Two small gearmotors hang under a damper's valve block inside a plastic cap, and this part keeps water out of the joint between that cap and the metal plate above it, even when the wearer swims. Both faces share one outline, 41 mm wide and 26.5 mm deep, with corners of 1.5 mm radius in front and 8 mm behind. Counted from the front edge, the 12 mm motors pass through at 15 mm, 9.5 mm to each side of the middle, and two 5 mm round stops on the middle line, at 7.5 and 21.5 mm, hold the faces 0.8 mm apart; the cap's only screws, two M3, pass through these stops, and its flange is 2.2 mm of PA6-GF30; traces of hydraulic oil may reach the joint, and production is 1,000 a year.

The stops fix the gap at 0.8 mm, so the sheet's thickness sets the squeeze. A 1 mm sheet is pressed by a fifth at the stops, but not at the sides. With a modulus of 3.6 MPa, its 730 mm² pressed so all over would push back with at least 530 N. Half of that on each side, 11 mm from the line of the screws, bends the cap's flange with 2.8 N m, or 180 MPa, and damp PA6-GF30 breaks at about 100 MPa. The flange bows long before that and the sides lose most of their 0.2 mm of squeeze, so a bare gasket can't be trusted to keep water out when the wearer swims. Both its faces are therefore coated with marine polyurethane sealant just before the cap is screwed on to the degreased plate: it fills the 0.2 mm that the sides can lift, and seals by sticking, without pressure. Silicone would fill the gap too, but its vapour fouls the brushes of the motors under the cap. The sealant cures for two days before the leg may get wet. To open the cap, the joint is cut with a thin blade, and a new gasket goes in with fresh sealant. Like the sealant, NBR stands both the water and the traces of oil.

The gasket fills the whole outline, as the faces have no groove to hold a cord. Its motor holes are 13.4 mm wide and clear the motors by 0.7 mm all round. The holes for the stops are 5.2 mm, so the stops touch metal and not rubber.

That leaves webs of only 2.2 mm between the rear stop and the motors, and 2.4 mm behind that stop. A steel-rule die can't be bent and set so closely, so the gasket is cut by laser from flat sheet, which also needs no tool at this volume.

The part in build123d (millimetres):

```python
"""Motor gasket. x runs to the rear, with the front edge at x = 14.5 and the middle line at y = 0."""

import math
from build123d import *

GASKET_STOP_D = 5
BLOCK_FRONT = -17
BLOCK_REAR = 41
BLOCK_W = 41
BLOCK_R = 8
VALVE_X = 29.5
VALVE_Y = 9.5
MOTOR_PLATE_FRONT = 14.5
CAP_SCREW_XS = (22, 36)
MOTOR_CUP_D = 13.4
GASKET_SHEET = 1
CLEAR_ABOVE = 1.5


def rounded_face(corners):
    """A face in the xy plane through corners (x, y) or (x, y, radius)."""
    ends = []
    for before, here, after in zip([corners[-1], *corners], corners, [*corners[1:], corners[0]]):
        p, r = Vector(*here[:2]), here[2] if len(here) > 2 else 0
        a, b = (Vector(*before[:2]) - p).normalized(), (Vector(*after[:2]) - p).normalized()
        half = math.acos(max(min(a.dot(b), 1), -1)) / 2
        ends.append((p + a * (r / math.tan(half)), p + (a + b).normalized() * (r / math.sin(half) - r), p + b * (r / math.tan(half))) if r else (p, None, p))
    edges = []
    for (start, middle, end), following in zip(ends, [*ends[1:], ends[0]]):
        if middle is not None:
            edges.append(Edge.make_three_point_arc(start, middle, end))
        if (following[0] - end).length > 1e-6:
            edges.append(Edge.make_line(end, following[0]))
    face = Face(Wire(edges))
    return face if face.normal_at().Z > 0 else -face


def turned(outside, inside=None):
    """The half section of a round piece from its outlines (r, z), both rising. A third number is the radius of the arc that ends there, negative for a fillet."""
    inside = inside or [(0, outside[0][1]), (0, outside[-1][1])]
    edges = [Edge.make_line(outside[k][:2], inside[k][:2]) for k in (0, -1)]
    for line in (outside, inside):
        for a, b in zip(line, line[1:]):
            p, q = Vector(*a[:2]), Vector(*b[:2])
            if len(b) > 2:
                sag = b[2] * (1 - math.sqrt(1 - ((q - p).length / 2 / b[2]) ** 2))
                edges.append(Edge.make_three_point_arc(p, (p + q) / 2 + (q - p).normalized().cross(Vector(0, 0, 1)) * sag, q))
            else:
                edges.append(Edge.make_line(p, q))
    return Plane.XZ * Face(Wire(edges))


def drill(at, along, *stages, sink=0):
    """Cuts a hole into the piece in hand: stages of (diameter, depth), and a 90 degree countersink of that diameter."""
    outline, depth = [((sink or stages[0][0]) / 2, -CLEAR_ABOVE)], 0
    if sink:
        depth = (sink - stages[0][0]) / 2
        outline += [(sink / 2, 0), (stages[0][0] / 2, depth)]
    for k, (d, end) in enumerate(stages):
        outline += [(d / 2, depth)] * bool(k) + [(d / 2, end)]
        depth = end
    add(Plane(at, z_dir=along) * Solid.revolve(turned(outline), 360, Axis.Z), mode=Mode.SUBTRACT)


VALVES = [(VALVE_X, -VALVE_Y), (VALVE_X, VALVE_Y)]  # the axes of the two motors
UP = (0, 0, 1)


def block_outline(front=BLOCK_FRONT, radius=-BLOCK_FRONT):
    return rounded_face([(front, -BLOCK_W / 2, radius), (BLOCK_REAR, -BLOCK_W / 2, BLOCK_R), (BLOCK_REAR, BLOCK_W / 2, BLOCK_R), (front, BLOCK_W / 2, radius)])


def motor_plate_outline():
    return block_outline(MOTOR_PLATE_FRONT, 1.5)


with BuildPart() as gasket:  # both faces are coated with polyurethane sealant when the cap is fitted
    extrude(motor_plate_outline(), GASKET_SHEET)
    for x, y in VALVES:
        drill((x, y, 0), UP, (MOTOR_CUP_D, GASKET_SHEET))
    for x in CAP_SCREW_XS:
        drill((x, 0, 0), UP, (GASKET_STOP_D + 0.2, GASKET_SHEET))

result = gasket.part
```
